A duct robot's drive wheel has to come off its axle with hand tools, and this hub joins the two. Measure outward from the step where the axle drops to 7.97 mm; that end is 18.5 long and has a 3.03 mm cross hole at 13, for a 3 × 30 dowel pin that slides in by hand. The wheel's web lies from 0 to 5, with a 12 mm bore and three M3 threads at radius 11.3, for cap screws with 5.5 mm heads. From 5.5 outward a cover with a 30.8 mm hole surrounds the hub. The joint passes 2.6 N m both ways and a 300 N knock across the axle, in dust and damp. Yearly need: 120.

The hub centres the wheel, screws to it and passes the torque to the pin. It is turned and reamed from 6061-T6: an 11.97 spigot fills the web's bore, a flange 30 across and 3 thick takes the three screws, and a boss 19 across carries the pin.

The screw heads reach in to radius 8.55, inside the boss's 9.5, so three scallops of radius 3.8 make room for them. One scallop lies over an end of the pin and leaves 3.5 mm of wall there. Half the torque on that side is 2.6 / (2 × 0.00575) = 226 N, and 226 / (3 × 3.5) gives 22 MPa of bearing pressure, which aluminium carries.

The cross hole is 3.1, a little larger than the axle's, so that the pin goes in without a hammer. It is drilled in a jig. The hub ends at 17, below the axle's end.

CAD program (CadQuery, mm):

```python
"""Hub."""

import cadquery as cq

CLEAR = {2.5: 2.9, 3: 3.4, 4: 4.5}
PILOT = 0.03
LEAD_IN = 0.4
AXLE_END_D = 8
HUB_Y = 67.5
CROSS_PIN_Y = 80.5
CROSS_PIN_D = 3
HUB_FLOAT = 0.1
WEB_T = 5
HUB_SPIGOT_D, HUB_FLANGE_R, HUB_FLANGE_T, HUB_BOSS_R, HUB_H = 12, 15, 3, 9.5, 17
HUB_SCREW_R, HUB_SCREW_ANGLE, HUB_SCALLOP_R, HUB_RECESS_D, HUB_RECESS_H = 11.3, 60, 3.8, 11.5, 1

HUB_FLANGE_TOP = WEB_T + HUB_FLANGE_T
HUB_PIN_AT = CROSS_PIN_Y - HUB_Y
HUB_PROFILE = [
    (AXLE_END_D / 2, 0),
    ((HUB_SPIGOT_D - PILOT) / 2, 0),
    ((HUB_SPIGOT_D - PILOT) / 2, WEB_T),
    (HUB_FLANGE_R, WEB_T),
    (HUB_FLANGE_R, HUB_FLANGE_TOP),
    (HUB_BOSS_R, HUB_FLANGE_TOP),
    (HUB_BOSS_R, HUB_H),
    (HUB_RECESS_D / 2, HUB_H),
    (HUB_RECESS_D / 2, HUB_H - HUB_RECESS_H),
    (AXLE_END_D / 2, HUB_H - HUB_RECESS_H),
]

hub = cq.Workplane("XZ").polyline(HUB_PROFILE).close().revolve(360, (0, 0), (0, 1))
hub = hub.faces("<Z").edges().chamfer(LEAD_IN)
hub = hub.edges(cq.selectors.RadiusNthSelector(-1)).edges(">Z").chamfer(LEAD_IN)
hub = hub.faces(">Z").edges(cq.selectors.RadiusNthSelector(-1)).chamfer(1)

# Screw holes, with scallops in the boss for the heads
hub = (
    hub.copyWorkplane(cq.Workplane("XY", origin=(0, 0, HUB_H)))
    .polarArray(HUB_SCREW_R, HUB_SCREW_ANGLE, 360, 3)
    .cboreHole(CLEAR[3], 2 * HUB_SCALLOP_R, HUB_H - HUB_FLANGE_TOP)
)

# Cross pin hole with a chamfered mouth
pin_hole_d = CROSS_PIN_D + HUB_FLOAT
hub = (
    hub.copyWorkplane(cq.Workplane("YZ", origin=(HUB_BOSS_R, 0, HUB_PIN_AT)))
    .cskHole(pin_hole_d, pin_hole_d + 2 * LEAD_IN, 90)
)

result = hub
```
